Seven leads come down inside a robot's rear upright and must enter its electronics drum through the lid. So may spilled soup, unless this part prevents it. Datum: the lid's top face; distances are aft of the robot's middle.

- Lid: 2 mm ABS with a window 48 mm wide and 30 long, centred at 202 mm.
- A black pan hangs 19.8 mm above the lid.
- The upright's inner face is at 230 mm. On it lies a bracket 84 mm wide and 6 thick, so its face is at 224 mm; its lower edge is 20 mm above the lid. Liquid may run down both and must fall outside.
- The leads arrive from behind with a plug on, 22 × 11 mm and 24 long. It must go in, pass down through the window, and come out again for service.
- A split rubber gland, 51 × 16 mm, then closes the entry round the leads. A cover presses on its flange with two tapping screws, 65 mm apart and 9.5 mm up, from a plane at 226.2 mm.
- 100 a year.

I make a hood over the window with its mouth looking aft. The mouth ends at 220 mm, 4 mm short of the bracket, so what runs down bracket and upright falls outside, behind it. A mouth at 225 mm would be 5 mm short of the upright but 1 mm under the bracket. What runs down there would drip onto the hood's edge and over the mouth, where only the gland would keep it out.

The cover's plane has to move with the mouth, from the brief's 226.2 mm to 221.2 mm, and the bosses are drawn to that. I ask the cover's designer to make the cover 5 mm deeper, so that its back stays where it is.

The hood is 54 mm wide and 19 high, which just fits under the pan. Walls of 1.5 mm leave a mouth of 51 × 16 mm for the gland, and the plug passes it easily. Below, a collar drops 2 mm into the lid's window. It places the hood, shields the cut edge, and leaves 44.4 × 26.4 mm, so the plug drops through lying flat.

Beside the mouth stand two 10 mm square bosses with 2.3 mm pilot holes for the cover's screws, each joined to the wall by a short web.

A closed hood with a downward collar and side bosses would need slides in a mould. At 100 a year I print it in PA12, which is tough enough for the tapping screws.

The part in CadQuery (millimetres):

```python
"""Cable duct. A hood that is bedded on the lid over its window. Its mouth looks aft, toward +Y. The origin is on the lid's top face in the middle of the window, 202 mm aft of the robot's middle."""

import cadquery as cq

LID_T = 2
DUCT_W, DUCT_H, DUCT_FRONT, DUCT_MOUTH, DUCT_WALL, DUCT_WINDOW, DUCT_Y = 54, 19, 184, 220, 1.5, (48, 30), 202  # mouth and window pass the leads' plug; the mouth ends 4 short of the bracket, which drips
DUCT_SCREWS = 65
DUCT_BOSS = 10
GLAND_FLANGE = 1.5
GLAND_SQUEEZE = 0.3
PILOT = 2.3
DUCT_CLAMP = DUCT_MOUTH + GLAND_FLANGE - GLAND_SQUEEZE  # where the cover meets the duct's bosses
DUCT_HOLES = [(side * DUCT_SCREWS / 2, 0) for side in (-1, 1)]


def hood(wall):
    """The hood and its collar in the window, drawn in by wall."""
    collar = (
        cq.Workplane("XY", origin=(0, 0, -LID_T))
        .box(*[side - 0.6 - 2 * wall for side in DUCT_WINDOW], LID_T + wall, centered=(True, True, False))
        .edges("|Z")
        .fillet(4 - wall)
    )
    return (
        cq.Workplane("XY", origin=(0, DUCT_FRONT + wall - DUCT_Y, wall))
        .box(DUCT_W - 2 * wall, DUCT_MOUTH - DUCT_FRONT - wall, DUCT_H - 2 * wall, centered=(True, False, False))
        .edges("|Z and <Y")
        .fillet(4 - wall)
        .union(collar)
    )


bosses = (
    cq.Workplane("XZ", origin=(0, DUCT_CLAMP - DUCT_Y, DUCT_H / 2))
    .pushPoints(DUCT_HOLES)
    .rect(DUCT_BOSS, DUCT_BOSS)
    .extrude(DUCT_BOSS)
    .edges("|Y")
    .fillet(2)
    .pushPoints(DUCT_HOLES)
    .circle(PILOT / 2)
    .cutBlind(DUCT_BOSS)
)

# joins each boss to the wall
joints = (
    cq.Workplane("XY", origin=(0, DUCT_CLAMP - DUCT_Y - DUCT_BOSS, DUCT_H / 2))
    .pushPoints([(side * DUCT_W / 2, 0) for side in (-1, 1)])
    .box(2 * DUCT_WALL, DUCT_BOSS - GLAND_FLANGE, DUCT_BOSS - 4, centered=(True, False, True))
)

result = hood(0).cut(hood(DUCT_WALL)).union(bosses).union(joints)
```
